This nut travels on a lead screw and swings a drone's landing leg by two links. When the leg is down, the links press the nut sideways against two slotted plates.

Datum: the crossing of the screw's axis and the nut's cross axis. Distances run along the cross axis, both ways.
- Screw: stainless, M6 × 1, greased.
- Links: 2.5 mm thick, 8 mm bores, centred at 9.65 mm; they turn on the nut.
- Plates: from 14.7 to 17.2 mm, with slots 6.1 mm wide along the screw. The nut slides in them and mustn't turn.
- Limit switches on one side only: rollers from 18.8 to 21.4 mm, set for a 5 mm round.
- Hard landing: 790 N from each link, square to the screw, and 83 N along it from both together.
- 46.5 mm of travel, a few times a flight; 120 a year.

The nut slides on a stainless screw and in metal slots, so I choose phosphor bronze, which runs well against both with grease. It is a turned cross bar; the flats and the M6 hole are milled afterwards.

The middle is 11 mm in diameter and 16.6 mm wide, which gives the screw 11 mm of thread and keeps the links 0.1 mm clear at each side. The journals are 7.96 mm for the 8 mm bores. From link to plate the lever is 6.3 mm, so 790 N bends a journal with 5 N m, about 100 MPa.

From 13.5 mm outward the journals have flats, 6 mm across. They fit the slots with 0.1 mm of play, stop the nut from turning and pass the load into the plates at about 60 MPa. The screw is thus spared the side load.

One end runs on as a 5 mm cam, 5.5 mm beyond the plate, and presses the switch rollers.

The model, in build123d:

```python
"""Trunnion nut. The links turn on its journals, their flats slide in the slotted plates, and one end runs on as the cam of the limit switches."""

from build123d import *

LEAD_IN = 0.3
STRUT_D = 22
SIDE_T, SIDE_PLAY, THRUST_T = 2.5, 0.2, 1
SIDE_Y = STRUT_D / 2 + SIDE_T  # the flats begin here
CHEEK_Y = SIDE_Y + THRUST_T + SIDE_PLAY  # inner face of a slotted plate
AXLE_PLAY = 0.04
LINK_Y = (STRUT_D - SIDE_T - SIDE_PLAY) / 2
NUT_D = 11
NUT_W = 2 * LINK_Y - SIDE_T - SIDE_PLAY
JOURNAL_D = 8
JOURNAL_FLATS = 6
CAM_D, CAM_L = 5, 5.5
SCREW_D = 6
LOW = (Align.CENTER, Align.CENTER, Align.MIN)


def mirrored(x, y):
    return [(x, y), (-x, y), (-x, -y), (x, -y)]


half = CHEEK_Y + SIDE_T
with BuildPart() as nut:
    Cylinder((JOURNAL_D - AXLE_PLAY) / 2, 2 * half)
    chamfer(nut.edges().filter_by(GeomType.CIRCLE), LEAD_IN)
    Cylinder(CAM_D / 2, half + CAM_L, align=LOW)
    chamfer(nut.edges().group_by(Axis.Z)[-1], LEAD_IN)
    Cylinder(NUT_D / 2, NUT_W)
    with Locations(*[(0, y * (JOURNAL_FLATS + JOURNAL_D) / 2, z * (SIDE_Y + JOURNAL_D / 2)) for y, z in mirrored(1, 1)]):
        Box(JOURNAL_D, JOURNAL_D, JOURNAL_D, mode=Mode.SUBTRACT)
    with Locations(Plane.YZ):
        Hole(SCREW_D / 2)  # M6

result = nut.part
```
